- One of four brackets that hang a drone's spray tank, with the battery on top, from its legs.
- Datum: the tank bolt's axis, and the flat metal face on the tank's ledge; mm.
- Leg: 18 round aluminium tube. Its axis crosses the datum face 21.8 outboard of the bolt and leans 20° toward the tank as it rises. It must not be drilled.
- Bolt: M5, from below, reaching 14.8 above the face. There is no room to hold a spanner on top.
- Load: 38 N downward per bracket on average, 76 N in a 2 g landing.
- Moulded tanks vary in width, so the bracket must be adjustable on assembly.
- 12,000 a year, in mud and spray.

An undrilled leg and a tank of varying width both point to a slit collar. It slides along the leaning leg, which moves the foot about 0.36 mm sideways per millimetre of height, and is then tightened.

The collar is 30 mm long with an 18.2 mm bore and a slit that tapers from 1.9 to 1.2 mm, as its slide needs draft. Two M4 screws, 14 mm apart, close it through ears with trapped lock nuts. At 0.5 N·m above the nuts' own drag each pulls roughly 0.5 / (0.2 × 0.004) = 625 N, which should give ample friction for 76 N.

The foot is set at 20° to the collar, so it lies flat on the tank's face. It is 4 mm thick under the nut. A pocket open at one side takes an M5 lock nut and keeps it from turning, so only the bolt below needs a key.

Glass-filled nylon is moulded with slides for the bore and slit; the slanted bolt hole is drilled afterwards.

The part in CadQuery (millimetres):

```python
"""Tank clamp. The origin is the collar's middle on the leg's axis; z runs up the leg, x away from the tank.
The brief's datum is FOOT_IN_CLAMP, at x = -20.4 and z = -13.2, tilted by 20° about y."""

import math
import cadquery as cq

DRAFT = 1
LEAST_DRAFT = 0.6  # foot and slit; the collar's bore is straight
M4_CLEAR = 4.5
M5_CLEAR = 5.5
M4_NUT_TRAP = 7.2  # across flats
LEG_SPLAY = 20
SKID_X = 247
SKID_Z = 18
CLAMP_D, CLAMP_BORE, CLAMP_SLIT, CLAMP_SCREW_X, CLAMP_EAR, CLAMP_EAR_L, CLAMP_NUT_SEAT = 24, 18.2, 1.6, 14, 11.4, 7, 4
TANK_CLAMP_AT, TANK_CLAMP_L, FOOT_T = 226, 30, 4
CLAMP_SEAT = 5
TANK_CLAMP_SCREWS = (-7, 7)
LEDGE_Z = 210
TANK_BOLT_X = 155
LIMITER_FLANGE = 1


def lean(height, angle=DRAFT):
    return abs(height) * math.tan(math.radians(angle))


def swung(x, y, angle):
    c, s = math.cos(math.radians(angle)), math.sin(math.radians(angle))
    return x * c - y * s, x * s + y * c


def oblong(x0, x1, y0, y1):
    return [(x0, y0), (x1, y0), (x1, y1), (x0, y1)]


def regular(flats, sides):
    """A regular outline with a flat square to x."""
    return [swung(flats / 2 / math.cos(math.pi / sides), 0, (k + 0.5) * 360 / sides) for k in range(sides)]


def inset(outline, by):
    """An anticlockwise outline with every side moved inward."""
    moved = []
    for before, corner, after in zip([outline[-1], *outline], outline, [*outline[1:], outline[0]]):
        a, b = (cq.Vector(p[1] - q[1], q[0] - p[0]).normalized() for p, q in ((before, corner), (corner, after)))
        point = cq.Vector(*corner) + (a + b) * (by / (1 + a.dot(b)))
        moved.append((point.x, point.y))
    return moved


def drafted(outline, *levels, on=cq.Plane.XY()):
    """A flat-sided loft of one outline through levels (height, inset)."""
    rings = [[on.toWorldCoords((x, y, z)) for x, y in inset(outline, by)] for z, by in sorted(levels)]
    sides = [(low[k - 1], low[k], high[k], high[k - 1]) for low, high in zip(rings, rings[1:]) for k in range(len(outline))]
    faces = [
        cq.Face.makeFromWires(cq.Wire.makePolygon(corners, close=True))
        for corners in (rings[0][::-1], *sides, rings[-1])
    ]
    return cq.Workplane(obj=cq.Solid.makeSolid(cq.Shell.makeShell(faces)))


def rod(*steps, on=cq.Plane.XY()):
    """A solid revolve through (diameter, height) steps."""
    profile = [(0, steps[0][1]), *[(d / 2, z) for d, z in steps], (0, steps[-1][1])]
    return (
        cq.Workplane(cq.Plane(on.origin, on.xDir, on.yDir * -1))
        .polyline(profile)
        .close()
        .revolve(360, (0, 0, 0), (0, 1, 0))
    )


def along_y(x=0, y=0, z=0):
    return cq.Plane((x, y, z), (0, 0, 1), (0, 1, 0))


def slab(outline, half, angle=DRAFT, on=cq.Plane.XY()):
    """An outline extruded to both sides of a parting plane, with draft."""
    return drafted(outline, (-half, lean(half, angle)), (0, 0), (half, lean(half, angle)), on=on)


LEG = cq.Location((SKID_X, 0, SKID_Z), (0, 1, 0), -LEG_SPLAY)


def clamp_ears(z):
    """The pair of ears on the +x side of a collar round z."""
    tip = CLAMP_EAR - 2 * lean(CLAMP_EAR_L)
    web = slab(oblong(z - 3.5, z + 3.5, 8, CLAMP_SCREW_X), CLAMP_EAR_L - 2.2, on=along_y())
    return web.union(rod((tip, -CLAMP_SEAT), (CLAMP_EAR, 0), (tip, CLAMP_EAR_L), on=along_y(CLAMP_SCREW_X, 0, z)))


def clamp_cuts(screws, mouth, end):
    """The slit from the collar's mouth, the holes for its screws and the traps for their nuts."""
    slit = drafted(oblong(5, 25, -CLAMP_SLIT / 2, CLAMP_SLIT / 2), (end, 0.2), (mouth, 0.2 - lean(end - mouth, LEAST_DRAFT)))
    ears = [along_y(CLAMP_SCREW_X, 0, z) for z in screws]
    holes = [rod((8, -14), (8, -CLAMP_SEAT), (M4_CLEAR, -CLAMP_SEAT), (M4_CLEAR, CLAMP_EAR_L), on=ear) for ear in ears]
    traps = [drafted([swung(*p, 30) for p in regular(M4_NUT_TRAP, 6)], (CLAMP_NUT_SEAT, 0.05), (14, -0.06), on=ear) for ear in ears]
    return [slit, *holes, *traps]


TANK_CLAMP_PLACE = LEG * cq.Location((0, 0, TANK_CLAMP_AT))
FOOT_IN_CLAMP = cq.Plane(TANK_CLAMP_PLACE.inverse * cq.Location((TANK_BOLT_X, 0, LEDGE_Z + LIMITER_FLANGE)))
drilled = True

half = TANK_CLAMP_L / 2
side = cq.Plane(FOOT_IN_CLAMP.origin, FOOT_IN_CLAMP.xDir, (0, -1, 0))

clamp = cq.Workplane("XY").circle(CLAMP_D / 2).extrude(half, both=True)
clamp = clamp.union(slab([(-7, 0), (6.5, 0), (7.5, 4), (12, 6), (5, 26), (-4, 26), (-7, 22)], 7, LEAST_DRAFT, on=side))
for z in TANK_CLAMP_SCREWS:
    clamp = clamp.union(clamp_ears(z))
clamp = clamp.cut(rod((CLAMP_BORE + 1, -half), (CLAMP_BORE, 0.5 - half), (CLAMP_BORE, half - 0.5), (CLAMP_BORE + 1, half)))
for tool in clamp_cuts(TANK_CLAMP_SCREWS, -half - 1, half + 1):
    clamp = clamp.cut(tool)
pocket = [(-4.1, FOOT_T), (4.1, FOOT_T), (4.1, 14), (0.5, 23), (-2.5, 23), (-4.1, 21)]
clamp = clamp.cut(drafted(pocket, (-8, -0.08), (4.8, 0.05), on=side))  # traps an M5 nut
if drilled:
    clamp = clamp.cut(rod((M5_CLEAR, -1), (M5_CLEAR, FOOT_T + 1), on=FOOT_IN_CLAMP))

result = clamp
```
